Inside a robot's sealed tub, the charging board needs a cover against fingers, tools and loose leads while the lid is open. Datum: the board's middle, on top of the equipment plate; x ahead, y left, in mm.

- The board is 122 (x) × 144 (y). Four threaded M3 spacers at (±55, ±66) end 58.4 above the plate.
- Leads up to 5 thick leave sideways, already plugged in when the cover goes on. Ahead: at y 36, 51, −37, −51. Left and right: at x −36. All these are 35 up. Behind: one at y −22, 43 up.
- Neighbouring boxes begin at y ±78 and at x 72. A lead crosses above, 67 up.
- No load but a hand during service; dry, up to about 50 °C.
- 500 a year.

At 500 a year a folded sheet box is the obvious form: 5052-H32, 0.8 mm thick, laser cut, bent on four sides and painted.

It measures 128 × 150 mm. That clears the board by about 2 mm inside each wall and leaves 3 mm to the boxes at its sides. The walls stop short of each other at the corners, so they fold without tearing and need no weld.

The top rests on the four spacers with 3.4 mm holes for M3. The sides are 58.6 mm high and end 0.6 mm above the plate, so the hood always seats on the spacers and never rocks on its edges.

The leads are plugged in first, so they can't be threaded through holes. Notches open at the lower edge drop over them, one for each lead and 7 mm wide: four ahead, and one on each other side. Six are 39 mm high; the rear one is 51 mm, as its lead leaves higher.

That width keeps fingers out, and leaves a 5 mm lead 1 mm on each side. One 30 mm notch for each pair of leads ahead would be easier to fit, but the box there is only 19 mm high, and above it about 30 × 23 mm would stay open, enough for a finger to reach the board. The strips between the notches ahead are 7 and 8 mm wide. A fingertip that presses on the narrower with 10 N just above that box, 12 mm below the strip's root, stresses it to about 160 MPa (10 N × 12 mm on a section of 7 × 0.8 mm), under the 193 MPa at which 5052-H32 typically yields. A thin screwdriver can still be poked in, so the battery, the panel and the mains adaptor are unplugged before tools are used beside the hood.

The part in CadQuery (millimetres):

```python
"""Charger hood, drawn on its back: z = 0 is the outside of its top, 59.2 above the equipment plate once fitted. Turned over about x, its y and z run the other way."""

import cadquery as cq

M3_CLEAR = 3.4
TRAY_TOP = -77
TRAY_T = 1.2
BOARD_T = 1.6
STANDOFF_L = 8
HOOD_T = 0.8
HOOD_GAP = 0.6
NOTCH_R = 3
BOARD_Z = TRAY_TOP - TRAY_T + STANDOFF_L
CHARGER = dict(at=[(-121, 0)], hood=(128, 150), board=(122, 144), holes=[(x, y) for x in (-55, 55) for y in (-66, 66)], spacer=50,
               notches=[("-x", -22, 7, 51), *[("+x", y, 7, 39) for y in (-51, -37, 36, 51)], ("+y", -36, 7, 39), ("-y", -36, 7, 39)])  # one for each lead, too narrow for a finger


def channel(plane, width, height, t):
    """Section of a U bent from sheet, outside sizes, inner radius t."""
    w = width / 2
    return (
        cq.Workplane(plane)
        .lineTo(w - 2 * t, 0)
        .tangentArcPoint((2 * t, 2 * t))
        .lineTo(w, height)
        .lineTo(w - t, height)
        .lineTo(w - t, 2 * t)
        .tangentArcPoint((-t, -t))
        .lineTo(0, t)
        .mirrorY()
    )


def hood_top(box):
    return BOARD_Z + BOARD_T + box["spacer"] + HOOD_T


def hood_height(box):
    return hood_top(box) - TRAY_TOP - HOOD_GAP


box = CHARGER

(length, width), height = box["hood"], hood_height(box)
cover = (
    cq.Workplane("XY")
    .box(length - 4 * HOOD_T, width - 4 * HOOD_T, HOOD_T, centered=(True, True, False))
    .union(channel("YZ", width, height, HOOD_T).extrude(length / 2 - 3 * HOOD_T, both=True))
    .union(channel("XZ", length, height, HOOD_T).extrude(width / 2 - 3 * HOOD_T, both=True))
)

for side, along, wide, high in box["notches"]:
    s = 1 if side[0] == "+" else -1
    if side[1] == "x":
        notch = cq.Workplane("XY").box(4 * HOOD_T, wide, 2 * high).edges("|X").fillet(NOTCH_R)
        at = (s * length / 2, -along, height)
    else:
        notch = cq.Workplane("XY").box(wide, 4 * HOOD_T, 2 * high).edges("|Y").fillet(NOTCH_R)
        at = (along, -s * width / 2, height)
    cover = cover.cut(notch.translate(at))

holes = cq.Workplane("XY").pushPoints([(x, -y) for x, y in box["holes"]]).circle(M3_CLEAR / 2).extrude(HOOD_T)

result = cover.cut(holes)
```
